A servo has to turn a camera's shaft that lies parallel to its own, 24 mm away, at the same speed. Design the gear on the servo. The gear on the camera's shaft will be plastic, will take over your tooth form and thickness, and will be screwed to the side of the camera's frame.

The servo's aluminium horn is 16 mm across, with a pilot of 5.96 mm that stands 2 mm proud and two M2 threads 11.6 mm apart, 2.9 mm deep. The camera's frame swings past, 6.5 mm in front of the horn's face, and nothing on the servo may touch it.

Peak torque is 0.3 N m, over half a turn, a few thousand times a year. The picture should not wobble. The gears sit behind a clear wall in a dry, sealed tube, where grease could fog the view. Thirty a year.

Equal speeds at 24 mm put both pitch circles at 24 mm, which gives 24 teeth of module 1, a standard hob. The peak force is 0.3 N m / 12 mm = 25 N. The partner sits on the camera's frame, 0.5 mm out of line with this gear, so the teeth meet over 5.5 mm of width. The tooth root sees about 25 / (5.5 x 1 x 0.34) = 13 MPa, which a plastic partner also stands.

Brass runs dry against plastic, so no grease is needed, and it turns, hobs and drills cleanly. In a dry tube it can sit bare on aluminium.

The teeth are thinned by only 0.12 mm, to keep the picture steady. With a partner cut alike that leaves 0.24 mm of play, or about 1.1° at the camera. That is still too much: the view can shift by 20 mm at a metre, so the gears alone don't stop the wobble. Before they are made, the camera's shaft must get a light spring, of at least 0.01 N m over the whole half turn, that holds the teeth on one flank.

The gear is 6 mm thick in a gap of 6.5 mm, so screw heads have no room on top. They sink into 2.2 mm deep counterbores, which leaves 3.8 mm of brass under each head. The 6 mm bore centres the gear on the horn's pilot.

CAD program (build123d, mm):

```python
"""Servo gear."""

import math
from build123d import *

CLEAR = {2: 2.4, 2.5: 2.9, 3: 3.4, 4: 4.5, 5: 5.5, 6: 6.6}  # ISO 273 medium


def polar(radius, angle, centre=(0, 0)):
    return centre[0] + radius * math.cos(math.radians(angle)), centre[1] + radius * math.sin(math.radians(angle))


def ring(radius, count, start=0):
    return [polar(radius, start + 360 * k / count) for k in range(count)]


def level(points, z):
    return [Pos(x, y, z) for x, y in points]


Z = Vector(0, 0, 1)
SIDES = (1, -1)  # the two flanks of a tooth
MODULE, TEETH, GEAR_THICK, GEAR_BORE, BACKLASH = 1, 24, 6, 6, 0.12
GEAR_SCREWS, GEAR_HEAD, GEAR_HEAD_DEPTH = ring(5.8, 2, 90), 4.2, 2.2
UP, DOWN = (Align.CENTER, Align.CENTER, Align.MIN), (Align.CENTER, Align.CENTER, Align.MAX)


def disc(d, z0, z1, mode=Mode.ADD):
    with Locations((0, 0, z0)):
        Cylinder(d / 2, z1 - z0, align=UP, mode=mode)


def drill(places, d, depth):
    with Locations(*places):
        Cylinder(d / 2, depth, align=DOWN, mode=Mode.SUBTRACT)


pitch = MODULE * TEETH / 2
base, root, tip = pitch * math.cos(math.radians(20)), pitch - 1.25 * MODULE, pitch + MODULE
involute = lambda r: math.degrees(math.tan(math.acos(base / r)) - math.acos(base / r))
half = lambda r: 90 / TEETH - math.degrees(BACKLASH / 2 / pitch) + involute(pitch) - involute(max(r, base))
radii = [base + (tip - base) * k / 4 for k in range(5)]
with BuildPart() as gear:
    with BuildSketch():
        with BuildLine():
            for a in (360 * k / TEETH for k in range(TEETH)):
                for s in SIDES:
                    Line(polar(root, a + s * half(root)), polar(base, a + s * half(base)))
                    Spline(*[polar(r, a + s * half(r)) for r in radii])
                ThreePointArc(polar(tip, a - half(tip)), polar(tip, a), polar(tip, a + half(tip)))
                ThreePointArc(polar(root, a + half(root)), polar(root, a + 180 / TEETH), polar(root, a + 360 / TEETH - half(root)))
        make_face()
    extrude(amount=GEAR_THICK, dir=Z)
    disc(GEAR_BORE, 0, GEAR_THICK, Mode.SUBTRACT)
    drill(level(GEAR_SCREWS, GEAR_THICK), CLEAR[2], GEAR_THICK)
    drill(level(GEAR_SCREWS, GEAR_THICK), GEAR_HEAD, GEAR_HEAD_DEPTH)

result = gear.part
```
